This piece stiffens the right wall of a petal bin from inside. The wall is 1 mm plastic. Datum on the wall: u forward from the hub axis, v up the wall from the ground.

- End walls: inner faces at u = ±129, 3 mm thick, slotted for 24 mm tongues at v = 104 and 259.
- Sill below: its ledge at v = 30. Roof sheet: underside at v = 277.5, with a 46 mm wide recess at u = 0.
- Wall opening: u -56 to 104, v 36 to 200. A fixed door, 2 mm smaller all round, is glued to this piece.
- Winch on the door: two 3 mm screws from inside at (-29, 148) and (27, 148); cord pull 13 N, 119 N stalled.
- Hanger bolt: nut barrel 5.4 mm at (0, 272); 65 N along the wall.
- Grommet: 10 mm hole at (-50, 234).
- Servo lead, plug 8 x 4 mm: passes at (-19, 193) and (64, 266).

Damp petals. 30 a year, light.

The piece has to tie two end walls together, hold a 1.5 mm door in its opening, 0.5 mm proud of the wall, and spread two point loads into a thin skin. One flat sheet does all three: 3 mm plywood, laser-cut and varnished against damp petals.

Four 24 mm tenons reach through the end walls and set the piece square. Six windows take out weight where nothing bears. They are placed so that the door's edge lands on at least 6 mm of wood, except at the slot for the servo's lead, and so does the edge of the shell's opening.

Behind the winch the sheet stays solid from v = 126 to 190, so the two screws clamp door and wood together and a stalled cord doesn't pull on plastic alone.

At the hanger bolt a 36 x 24 mm ear rises into the roof's recess. It puts wood above the nut as well as below, round a 5.6 mm hole. The two lead slots are 10 x 5 mm, so the servo's plug passes without being taken off its lead.

The model, in FreeCAD:

```python
"""Door frame."""

import FreeCAD as App
import Part
from FreeCAD import Vector

M3_CLEAR = 3.2
SKIN = 1
BAY = 132
HANGER_BOLT_V = 272
PLY = 3
TENON = 24
BIN = BAY - PLY
FRAME_V = (30, 277)
FRAME_TENONS_V = (104, 259)
FRAME_WINDOWS = {(-92, 120): (50, 112, 10), (-92, 227): (50, 62, 10), (24, 95): (144, 62, 10), (68, 156): (56, 40, 10), (3, 227): (74, 42, 10), (86, 224): (62, 36, 10)}
NUT_BARREL = 5.4
NUT_PLAY = 0.1
NUT_EAR = (36, 24, 6)
MOUTH_CORNER = 2
DOOR_T = 1.5
DOOR_FACE = DOOR_T - SKIN
LEAD_SLOT, LEAD_IN, LEAD_OUT = (10, 5), (-19, 193), (64, 266)  # the servo's lead goes in and out here; its plug passes
SIGHT_AT = (-50, 234)
SIGHT_GROMMET = (14, 10, 6)
SERVO = (40, 20, 37)
CRADLE_T = 2
CRADLE_SCREWS = [(-34, -13), (22, -13)]
SERVO_AT = (5, 161, DOOR_FACE + CRADLE_T + SERVO[1] / 2)


def cradle_screws():
    return [(SERVO_AT[0] + x, SERVO_AT[1] + y) for x, y in CRADLE_SCREWS]


def plate(middle, width, height):
    return Part.makeBox(width, height, PLY, Vector(middle[0] - width / 2, middle[1] - height / 2, 0))


def rounded_plate(middle, width, height, radius):
    box = plate(middle, width, height)
    return box.makeFillet(radius, [e for e in box.Edges if e.BoundBox.ZLength > PLY / 2])


def disc(middle, radius):
    return Part.makeCylinder(radius, PLY, Vector(middle[0], middle[1], 0))


frame = plate((0, sum(FRAME_V) / 2), 2 * BIN, FRAME_V[1] - FRAME_V[0])
added = [plate((0, v), 2 * BAY, TENON) for v in FRAME_TENONS_V]
added.append(rounded_plate((0, HANGER_BOLT_V), *NUT_EAR))
frame = frame.multiFuse(added).removeSplitter()

openings = [rounded_plate(middle, *window) for middle, window in FRAME_WINDOWS.items()]
openings.append(disc((0, HANGER_BOLT_V), NUT_BARREL / 2 + NUT_PLAY))
openings.append(disc(SIGHT_AT, SIGHT_GROMMET[1] / 2))
openings += [rounded_plate(middle, *LEAD_SLOT, MOUTH_CORNER) for middle in (LEAD_IN, LEAD_OUT)]
openings += [disc(middle, M3_CLEAR / 2) for middle in cradle_screws()]

result = frame.cut(openings).removeSplitter()
Part.show(result)
```
